On top of a robot's forearm a tool hose makes a U-turn inside a 62 mm return spring. It needs a floor there. Datum: the plane of four post tops; x forward from the elbow axis, y away from the link arm (mm).

- Posts, M8: (−135, 50), (−40, 84), (60, 84), (98, 48).
- Spring: its centre 36 above the datum. It runs back along y 0, turns with its centre as far as x −313, and returns along y 250, where other pieces hold it.
- Hose clamp for the return run: two M8, at x 92, y 234 and 258.
- Guide rail over the hose: two M6 at x 98, y 149 and 167; its rear leg comes down at x −361 and takes two M6 at the same y, 46 up.

Motor cables run beneath. Allow 200 N at the clamp. Coolant drips in. 400 a year.

One sheet with one bend gives the floor and the rail's rear support. I use 3 mm S355, laser-cut, bent and powder-coated.

The floor reaches from x −361 to 117. With 3 mm of sheet, the spring clears it by 2 mm. At the rear the sheet turns up 66 mm. That wall takes the rail's leg and stops the spring from working off the back; in its normal place the spring stays 14 mm clear of it.

The hose clamp holds the return run, so the floor needn't reach under it. The edge is cut back to about y 210, and only an ear 45 mm wide goes on to y 272 for the clamp. At the ear's root 200 N gives 200 × 39 / (45 × 3² / 6) = 116 MPa.

The underside is flat, which leaves the cables their room. A 9 mm hole drains coolant.

The part in CadQuery (millimetres):

```python
"""Guide tray."""

import cadquery as cq

CLEAR = {3: 3.4, 4: 4.5, 5: 5.5, 6: 6.6, 8: 9, 10: 11, 12: 13.5, 16: 17.5, 24: 25}
HOLDER_H = 42
HOLDER_BOLTS = 24
SHEET_T = 3
TRAY_Y = 127
TRAY_REAR = -358
TRAY_FRONT = 117
RAIL_Y = 198
RAIL_Z = -158
TRAY_POSTS, TRAY_DRAIN = [(-135, -50), (-40, -84), (60, -84), (98, -48)], (30, -120)
END_HOLDER = (92, TRAY_Y + SHEET_T + HOLDER_H, -246)


def outline(points):
    """A block, 200 up and down, through points (x, y[, corner radius])."""
    block = cq.Workplane("XY").polyline([p[:2] for p in points]).close().extrude(200, both=True)
    for x, y, r in (p for p in points if len(p) > 2):
        block = block.edges(cq.selectors.NearestToPointSelector((x, y, 0))).fillet(r)
    return block


def holder_screws(x=0, y=0):
    return [(x, y + s * HOLDER_BOLTS / 2) for s in (-1, 1)]


from_above = lambda points: [(x, -z, *rest) for x, z, *rest in points]

RAIL_UP, RAIL_FOOT = RAIL_Y - TRAY_Y, 72
rail_pair = lambda x: [(x, -RAIL_Z + s * 9) for s in (-1, 1)]
TRAY_WALL = cq.Workplane("YZ", origin=(TRAY_REAR, 0, 0))
WALL_SCREWS = [(y, 46) for _, y in rail_pair(0)]
TRAY_FLOOR = cq.Workplane("XY", origin=(0, 0, SHEET_T))


def make_guide_tray():
    bend = 2 * SHEET_T  # outside radius
    sheet = (
        cq.Workplane("XZ", origin=(0, 280, 0))
        .moveTo(TRAY_REAR - SHEET_T, RAIL_UP - 5)
        .lineTo(TRAY_REAR - SHEET_T, bend)
        .tangentArcPoint((TRAY_REAR - SHEET_T + bend, 0), relative=False)
        .lineTo(TRAY_FRONT, 0)
        .lineTo(TRAY_FRONT, SHEET_T)
        .lineTo(TRAY_REAR - SHEET_T + bend, SHEET_T)
        .tangentArcPoint((TRAY_REAR, bend), relative=False)
        .lineTo(TRAY_REAR, RAIL_UP - 5)
        .close()
        .extrude(340)
    )
    trim = outline([(TRAY_FRONT, -36, 6), (-136, -36, 8), (-150, -50, 8), (-400, -50), (-400, 181), (-335, 181, 60), (-104, 215, 400), (72, 207, 8), (72, 272, 6), (TRAY_FRONT, 272, 6)])
    return (
        sheet.intersect(trim)
        .copyWorkplane(TRAY_FLOOR)
        .pushPoints(from_above([*TRAY_POSTS, TRAY_DRAIN]) + holder_screws(END_HOLDER[0], -END_HOLDER[2]))
        .hole(CLEAR[8], SHEET_T)
        .copyWorkplane(TRAY_FLOOR)
        .pushPoints(rail_pair(RAIL_FOOT + 26))
        .hole(CLEAR[6], SHEET_T)
        .copyWorkplane(TRAY_WALL)
        .pushPoints(WALL_SCREWS)
        .hole(CLEAR[6], SHEET_T)
    )


result = make_guide_tray()
```
